Behind the motor on a robot's turret, the iron deck is milled bare and partly open to a well below; it needs a cover against spatter and dropped screws. Measure from the turret's axis, x forward and y to the left. Five M4 threads lie at (−126, −218), (−80, −156), (−215, −77), (−215, 77) and (−170, 152). A lifting eye screws into the deck at (−186, 108); its collar is 35 mm across and must bear on the iron. The motor reaches back to x = −122 on the left side, a 22 mm cable bundle drops into the well near (−125, 10), and an 18 mm welding cable beside it near (−103, −2). All three stay uncovered. Nothing may stand out beyond x = −245 or y = −240. The milling ends at x = −68; ahead of that the cast iron stands higher. Yearly need: 600.

The deck is flat and the cover carries nothing, so it is one flat sheet of 2 mm mild steel. Laser cutting gives the irregular outline without a tool, which suits 600 a year.

Its front edge follows what stands there. On the right it runs at x = −69, over the milled iron. It then slants back to x = −142, which leaves about 6 mm beside the cable bundle, and 20 mm both behind the motor and beside the welding cable. The rear edge is a chain of wide curves that follows the turret's back.

Five 4.5 mm holes take the screws. Round the lifting eye there is a 37 mm hole, 1 mm clear of the collar all round. The eye seats on iron, and the lifting load never squeezes the sheet. Powder coating protects the cover.

The model, in FreeCAD:

```python
"""Deck cover."""

import math
import FreeCAD as App
import Part
from FreeCAD import Vector


def polar(radius, angle):
    return radius * math.cos(math.radians(angle)), radius * math.sin(math.radians(angle))


def rounded(*corners):
    """The outline of a counter-clockwise polygon with corners (u, v, radius). Hollow corners get a negative radius."""
    circles = []
    for before, (u, v, r), after in zip(corners[-1:] + corners[:-1], corners, corners[1:] + corners[:1]):
        come, go = math.atan2(v - before[1], u - before[0]), math.atan2(after[1] - v, after[0] - u)
        turn = (go - come + math.pi) % math.tau - math.pi
        r = math.copysign(r, turn)
        du, dv = polar(r / math.cos(turn / 2), math.degrees(come + turn / 2) + 90)
        circles.append((u + du, v + dv, r))
    return circles


CLEAR = {3: 3.4, 4: 4.5, 5: 5.5, 6: 6.6, 8: 9, 10: 11, 12: 13.5, 14: 15.5}
THIN = 2
TURRET_DECK = 278
DECK_SCREWS = [(-126, -218), (-80, -156), (-215, -77), (-215, 77), (-170, 152)]
EYE_BOLTS = [(-15, -160, 281, 65), (56, 161, TURRET_DECK, 150), (-186, 108, TURRET_DECK, 60)]
DECK_COVER = rounded((-69, -237, 3), (-69, -66, 10), (-142, -8, 20), (-142, 188, 5), (-214, 124, 150), (-244, 0, 200), (-212, -122, 150), (-134, -186, 8), (-134, -237, 3))


def arcs(circles):
    """Start, middle and end of the arc that an outline takes round each of its circles."""
    normals = [math.atan2(b[1] - a[1], b[0] - a[0]) - math.acos((a[2] - b[2]) / math.dist(a[:2], b[:2])) for a, b in zip(circles, circles[1:] + circles[:1])]
    found = []
    for (u, v, r), come, go in zip(circles, normals[-1:] + normals, normals):
        sweep = (go - come) % math.tau if r > 0 else -((come - go) % math.tau)
        found.append([(u + r * math.cos(come + sweep * k), v + r * math.sin(come + sweep * k)) for k in (0, 0.5, 1)])
    return found


def sketch(circles):
    """The face inside an outline."""
    turns = [[Vector(u, v, 0) for u, v in arc] for arc in arcs(circles)]
    edges = []
    for a, b in zip(turns, turns[1:] + turns[:1]):
        edges.append(Part.Arc(*a).toShape())
        edges.append(Part.LineSegment(a[2], b[0]).toShape())
    return Part.Face(Part.Wire(edges))


def holes(points, d):
    return [Part.makeCylinder(d / 2, THIN + 2, Vector(x, y, -1)) for x, y in points]


cutouts = holes(DECK_SCREWS, CLEAR[4]) + holes([EYE_BOLTS[2][:2]], 37)
plate = sketch(DECK_COVER).extrude(Vector(0, 0, THIN))

result = plate.cut(cutouts)
Part.show(result)
```
